This part holds a rubber cable junction on a vault wall that floods; 2,000 are needed a year, within 760 x 190 mm. From the middle of its wall-side face, the block (495 x 89 mm) presses up against it at 49 mm height, with 79.3 mm necks at x = 0, ±101.6 and ±203.2, 82 mm beads starting at 51.5 mm, and earthing nubs that reach 83 mm across and need about 1 mm of squeeze. It also meets six 1/2 in wall bolts with 27 mm washers (304.8 mm pitch, rows 139.7 mm apart), a closing plate below with M4 screws at x = ±76.2 and ±228.6 in the same rows, an M6 earth lug on the rear side at x = ±272, 34.5 mm high, with spare places in front at x = ±304.8, and 76 mm wide parking stands on top at x = ±304, while connectors pull with 900 N and stands with 450 N.

The block has to be held down along its whole length and still leave both bolt rows free, so I fold a hat channel from 2.5 mm stainless 304, laser cut and bent. That thickness fills the neck between the block's top and its beads. The channel is 107 mm wide outside, which leaves 13.85 mm of flat from slot centre to bend, just enough for the washers.

Ports of 80.5 mm clear the necks by 0.6 mm, catch the beads by 0.75 mm a side and squeeze the nubs by 1.25 mm. Slots of 14.3 x 25.4 mm take up errors in the anchors along the wall. The M4 holes are drilled and tapped in the flanges after bending. The lug and its spare places get 7 mm holes. Two 4.5 mm holes in the front wall stay plain. At 685.8 mm the roof just carries both stands.

CAD program (CadQuery, mm):

```python
"""Bracket. Hat channel; its origin lies under the flanges."""

import cadquery as cq

PITCH = 101.6
BUSHINGS = [(i * PITCH, 0) for i in (-2, 1, 2)]
WELLS = [(i * PITCH, 0) for i in (-1, 0)]
LENGTH, CHANNEL_Z, SHEET, BEND_R = 685.8, 54, 2.5, 2.5
WIDTH, CHANNEL_W, CORNER_R, PORT_D = 171.5, 107, 2, 80.5
SLOT_L, SLOT_W, SLOT_PITCH, SLOT_ROWS = 25.4, 14.3, 304.8, 139.7  # for 1/2 in bolts on narrow washers, 27 across (ASME B18.21.1)
GROUND_D, GROUND_X, GROUND_Z = 7, SLOT_PITCH, 37
SIDE_HOLE_D, SIDE_HOLE_X, SIDE_HOLE_Z = 4.5, 73, 29
PLATE_SCREWS = [(i * j * SLOT_PITCH / 4, j * SLOT_ROWS / 2) for j in (-1, 1) for i in (-3, -1, 1, 3)]
FLUSH_D = 4
LUG_X = 272  # clear of the socket on the wall bolt, and of the block inside


def corners(body, *points):
    """The body's lengthwise edges at these (y, z) points, on both sides."""
    return body.edges("|X").filter(
        lambda e: any(
            abs(abs(e.Center().y) - y) < 0.01 and abs(e.Center().z - z) < 0.01
            for y, z in points
        )
    )


high, outer, inner = CHANNEL_Z - SHEET, CHANNEL_W / 2, CHANNEL_W / 2 - SHEET
hat = [(inner, high - SHEET), (inner, 0), (WIDTH / 2, 0), (WIDTH / 2, SHEET),
       (outer, SHEET), (outer, high)]
bracket = (
    cq.Workplane("YZ")
    .polyline(hat + [(-y, z) for y, z in reversed(hat)])
    .close()
    .extrude(LENGTH / 2, both=True)
)
bracket = corners(bracket, (inner, high - SHEET), (outer, SHEET)).fillet(BEND_R)
bracket = corners(bracket, (outer, high), (inner, 0)).fillet(BEND_R + SHEET)
bracket = bracket.edges("|Z and (<Y or >Y)").fillet(CORNER_R)

bracket = (
    bracket.copyWorkplane(cq.Workplane("XY"))
    .rarray(SLOT_PITCH, SLOT_ROWS, 3, 2)
    .slot2D(SLOT_L, SLOT_W)
    .cutBlind(SHEET)
)
bracket = (
    bracket.copyWorkplane(cq.Workplane("XY"))
    .pushPoints(BUSHINGS + WELLS)
    .circle(PORT_D / 2)
    .cutBlind(CHANNEL_Z)
)
bracket = (
    bracket.copyWorkplane(cq.Workplane("XY"))
    .pushPoints(PLATE_SCREWS)
    .circle(FLUSH_D / 2)
    .cutBlind(CHANNEL_Z)
)

for d, x, z in (GROUND_D, GROUND_X, GROUND_Z), (SIDE_HOLE_D, SIDE_HOLE_X, SIDE_HOLE_Z):
    bracket = (
        bracket.copyWorkplane(cq.Workplane("XZ"))
        .pushPoints([(-x, z - SHEET), (x, z - SHEET)])
        .circle(d / 2)
        .cutBlind(outer)
    )

# a lug hole at each end of the rear wall
bracket = (
    bracket.copyWorkplane(cq.Workplane("XZ"))
    .pushPoints([(-LUG_X, GROUND_Z - SHEET), (LUG_X, GROUND_Z - SHEET)])
    .circle(GROUND_D / 2)
    .cutBlind(-outer)
)

result = bracket
```
